A valve drive reverses all day in tiny steps, and the 0.1 mm of backlash between its pinion and main gear would show each time. Design the thin second gear that a spring turns against the pinion's other flank.

- Pinion: stainless, 25 teeth, module 0.6, 20°, centre distance 37.5 mm. The main gear has 100 teeth, one of them centred on the line of the 0° stop pin.
- It rides on the main gear's 15.97 mm hub, between that gear's face and a retaining ring 2.55 mm away.
- Fixed in the main gear and standing through this space, all at 22 mm radius: two 5 mm stop pins at 0° and 90°, and a 3 mm spring post at 72°. Angles run clockwise, seen from the retaining ring.
- The spring's other post, 3 mm, belongs to your gear, at 18° and the same radius. The spring gives 0.3 N m.

Before the pinion is fitted, the spring must not turn the gear far out of line. The drive runs in air up to 40 °C. We build 400 a year.

The gear only has to shift by the backlash: 0.1 mm at 30 mm radius, or 0.19°. It has the main gear's 100 teeth at module 0.6, so both mesh with the same pinion.

The holes round the stop pins and the fixed post are 0.5 mm larger than the pins. That lets the gear turn 0.25 / 22 = 0.65° either way, enough for the backlash. Out of mesh, the pins catch it there, with its teeth 0.34 mm out of line at 30 mm radius. The backlash is only 0.1 mm, so the gear must be turned back against the spring by at least 0.24 mm to let the pinion enter. The moving post is pressed into a plain 3 mm hole.

The spring limits the tooth force to 0.3 N m / 30 mm = 10 N. On a 2.5 mm face that gives about 10 / (2.5 × 0.6 × 0.44) = 15 MPa, so a thin gear will do. It leaves 0.05 mm of end play under the retaining ring, and the 16 mm bore turns freely on the hub.

C360 brass is turned, drilled and hobbed easily, and runs well against a stainless pinion.

The model, in FreeCAD:

```python
"""Split gear. z = 0 faces the main gear and +z the retaining ring, so the brief's clockwise angles are negative here."""

import FreeCAD as App
import Part
from FreeCAD import Vector
from math import acos, cos, degrees, pi, radians, sin, tan

EDGE = 0.3
LEAD_IN = 30
MODULE = 0.6
GEAR_TEETH = 100
BACKLASH = 0.05
GEAR_HUB_D = 16
SPLIT_W = 2.5
SPLIT_PLAY = 0.5
POST_D = 3
POST_ANGLES = (-18, -72)
STOP_R = 22
STOP_PIN_D = 5
STOP_PINS = [Vector(STOP_R, 0, 0), Vector(0, -STOP_R, 0)]


def polar(r, angle):
    return Vector(r * cos(radians(angle)), r * sin(radians(angle)), 0)


POSTS = [polar(STOP_R, angle) for angle in POST_ANGLES]


def holes(places, d, depth):
    return [Part.makeCylinder(d / 2, depth, place) for place in places]


def lead_in(wide, narrow):
    return (wide - narrow) / 2 / tan(radians(LEAD_IN))


def funnel(d, flare=EDGE):
    return Part.makeCone(d / 2 + flare, d / 2, lead_in(d + 2 * flare, d))


def toothed(teeth):
    """A spur wheel's face: 20 degree involute, one tooth on +x."""
    pitch_r = MODULE * teeth / 2
    base, root, tip = pitch_r * cos(radians(20)), pitch_r - 1.25 * MODULE, pitch_r + MODULE

    def involute(r):
        angle = acos(min(1, base / r))
        return tan(angle) - angle

    def flank(r, side, turn):
        half = degrees((pi * MODULE / 2 - BACKLASH) / (2 * pitch_r) + involute(pitch_r) - involute(r))
        return polar(r, turn + side * half)

    step = 360 / teeth
    edges = []
    for i in range(teeth):
        turn = i * step
        arcs = (
            [flank(r, -1, turn) for r in (root, pitch_r, tip)],
            (flank(tip, -1, turn), polar(tip, turn), flank(tip, 1, turn)),
            [flank(r, 1, turn) for r in (tip, pitch_r, root)],
            (flank(root, 1, turn), polar(root, turn + step / 2), flank(root, -1, turn + step)),
        )
        edges += [Part.Arc(*points).toShape() for points in arcs]
    return Part.Face(Part.Wire(edges))


gear = toothed(GEAR_TEETH).extrude(Vector(0, 0, SPLIT_W))
gear = gear.cut(Part.makeCylinder(GEAR_HUB_D / 2, SPLIT_W))
gear = gear.cut(funnel(GEAR_HUB_D))
for places, d in ((STOP_PINS, STOP_PIN_D + SPLIT_PLAY), (POSTS[1:], POST_D + SPLIT_PLAY), (POSTS[:1], POST_D)):
    gear = gear.cut(holes(places, d, SPLIT_W))

result = gear
Part.show(result)
```
